The arm joins a hinge's adjustable carrier to the cup in the door, and works the closing spring. Datum: pivot axis; x away from the cabinet, z into its opening.

Requirements:
- Turn on a 3 mm pin between cup walls 15 mm apart, with under 0.5 mm of play along it.
- Slide in z on two ribs, 11.4 mm apart between centres, that stand 0.2 mm off the carrier's front with their tops at x −1.6, between guides 17.0 mm apart.
- Take an 8 mm cam journal, its axis along x, at z 14.5.
- Press the spring with a round nose reaching 3.8 mm from the pivot, 24 degrees from −z toward +x.
- Stop the door at 106 degrees. The cup's rim, a 1.4 mm round with 11 mm of straight length, is then centred at x −2.3, z 6.3.
- Bear 75 N along the pin and about 260 N at the nose, for 40,000 cycles.
- Stand no higher than z 22.
- 2,000,000 a year, indoors.

One strip of 1.5 mm DC01 can be plate, neck, eye and nose together, so a progressive die makes the whole part. It is then carbonitrided against wear and nickel plated.

The plate is 16.8 mm wide, with 0.1 mm to each guide, and has an 8.1 mm hole for the journal. Below it the neck cranks by 21 degrees. That angle lays its face flat on the cup's rim at 106 degrees, and its 11 mm width matches the rim's straight part.

The end curls round the pin as two straps, with a 3.1 mm bore. Between them a 6 mm tongue is lanced free and runs on to the nose, whose end is coined to a 0.75 mm radius so that it slides on the spring.

The eye is 12.6 mm wide and stays off the walls. Two lugs on the neck, 14.8 mm across, carry the door's weight instead and leave 0.2 mm of play.

The part in CadQuery (millimetres):

```python
"""Arm."""

from math import asin, atan2, cos, degrees, radians, sin, sqrt, tan
import cadquery as cq

OPEN = 106
DRAWN = 90
PIVOT = cq.Vector(-12.8, 0, 4.8)  # so placed that a square-edged 19 mm door opens fully and clears the frame
PLAY, FIT = 0.2, 0.1  # between sheets that slide, and in the pivot and the cams
CUP_T, CUP_DEPTH = 0.8, 10.8
RIM_R = 1.4
NECK_W = 15
NECK_END, NECK_R = -15.3, 2
PIVOT_D = 3
PIVOT_HOLE = PIVOT_D + FIT
SIDE_JOURNAL = 8
ARM_T, ARM_BACK, ARM_TOP, PLATE_W, PLATE_R, SIDE_CAM_Z = 1.5, -1.6, 20.2, 16.8, 0.8, 14.5
PLATE_FOOT, ARM_BEND_R, EYE_W, EYE_R, EYE_CURL = 9, 0.75, 12.6, PIVOT_HOLE / 2, 290
ARM_NECK_W = NECK_W - 2 * NECK_R  # as wide as the straight part of the rim that stops it
LUG_W, LUG_L = NECK_W - PLAY, 3.8  # the lugs run between the cup's walls and carry the door's weight
TONGUE_W, NOSE_REACH, NOSE_LEAD = 6, 3.8, 24  # the tongue's round end is the cam; as drawn it stands NOSE_LEAD degrees before the plumb line
RIM = cq.Vector(PIVOT.x - NECK_END + RIM_R, CUP_DEPTH + CUP_T - RIM_R - PIVOT.z)
CRANK = degrees(atan2(RIM.x, RIM.y) + asin((EYE_R - RIM_R) / RIM.Length)) - (OPEN - DRAWN)  # fully open, the neck lies on the cup's rim
NECK_L = ((EYE_R + ARM_T) * cos(radians(CRANK)) - ARM_BACK - ARM_T) / sin(radians(CRANK)) - ARM_BEND_R * tan(radians(CRANK / 2))
PLATE_L = ARM_TOP - NECK_L * cos(radians(CRANK)) - (EYE_R + ARM_T + ARM_BEND_R) * sin(radians(CRANK))
NOSE_L = NOSE_REACH - ARM_T / 2
NOSE = (NOSE_L * sin(radians(NOSE_LEAD)), -NOSE_L * cos(radians(NOSE_LEAD)))
TONGUE_L = sqrt(NOSE_L ** 2 - (EYE_R + ARM_T / 2) ** 2)
TONGUE_TURN = 90 + CRANK - NOSE_LEAD - degrees(asin(TONGUE_L / NOSE_L))
ARM_PATH = [PLATE_L, (ARM_BEND_R, CRANK), NECK_L]
TONGUE_PATH = ARM_PATH + [(EYE_R, -TONGUE_TURN), TONGUE_L]


def strip(start, heading, path, thickness, width):
    """A bent strip whose middle follows a path of lengths and (inner radius, angle) bends."""
    x, z = start
    left, right = [], []

    def mark():
        dx, dz = -sin(radians(heading)) * thickness / 2, cos(radians(heading)) * thickness / 2
        left.append((x + dx, z + dz))
        right.append((x - dx, z - dz))

    mark()
    for step in path:
        for _ in range(2):  # each step is marked at its middle and its end
            if isinstance(step, tuple):
                turn = step[1] / 2
                run = 2 * (step[0] + thickness / 2) * sin(radians(abs(turn) / 2))
            else:
                turn, run = 0, step / 2
            x += run * cos(radians(heading + turn / 2))
            z += run * sin(radians(heading + turn / 2))
            heading += turn
            mark()

    view = cq.Workplane("XZ").moveTo(*right[0])
    for side, steps in ((left, path), (right[::-1], path[::-1])):
        view = view.lineTo(*side[0])
        for i, step in enumerate(steps):
            middle, end = side[2 * i + 1], side[2 * i + 2]
            view = view.threePointArc(middle, end) if isinstance(step, tuple) else view.lineTo(*end)
    return view.close().extrude(width / 2, both=True)


top, strap = (ARM_BACK + ARM_T / 2, ARM_TOP), (EYE_W - TONGUE_W) / 2
eye = strip(
    (EYE_R + ARM_T / 2, LUG_L / 2), -90, [LUG_L / 2, (EYE_R, -EYE_CURL)], ARM_T, strap
).rotate((0, 0, 0), (0, 1, 0), -CRANK)

# the tongue's end, coined round
nose = cq.Workplane("XZ").moveTo(*NOSE).circle(ARM_T / 2).extrude(TONGUE_W / 2, both=True)

lugs = (
    cq.Workplane("YZ", origin=(EYE_R, 0, 0))
    .center(0, (LUG_L + PLAY) / 2)
    .rect(LUG_W, LUG_L - PLAY)
    .extrude(ARM_T)
    .edges("|X")
    .fillet(PLATE_R)
    .rotate((0, 0, 0), (0, 1, 0), -CRANK)
)

plate = (
    cq.Workplane("YZ", origin=(ARM_BACK, 0, 0))
    .center(0, (ARM_TOP + PLATE_FOOT) / 2)
    .rect(PLATE_W, ARM_TOP - PLATE_FOOT)
    .extrude(ARM_T)
    .edges("|X")
    .fillet(PLATE_R)
)

side_cam_hole = (
    cq.Workplane("YZ", origin=(ARM_BACK, 0, SIDE_CAM_Z))
    .circle((SIDE_JOURNAL + FIT) / 2)
    .extrude(ARM_T)
)

arm = (
    strip(top, -90, ARM_PATH, ARM_T, ARM_NECK_W)
    .union(strip(top, -90, TONGUE_PATH, ARM_T, TONGUE_W))
    .union(nose)
    .union(eye.translate((0, (EYE_W - strap) / 2, 0)))
    .union(eye.translate((0, -(EYE_W - strap) / 2, 0)))
    .union(lugs)
    .union(plate)
    .cut(side_cam_hole)
)

result = arm
```
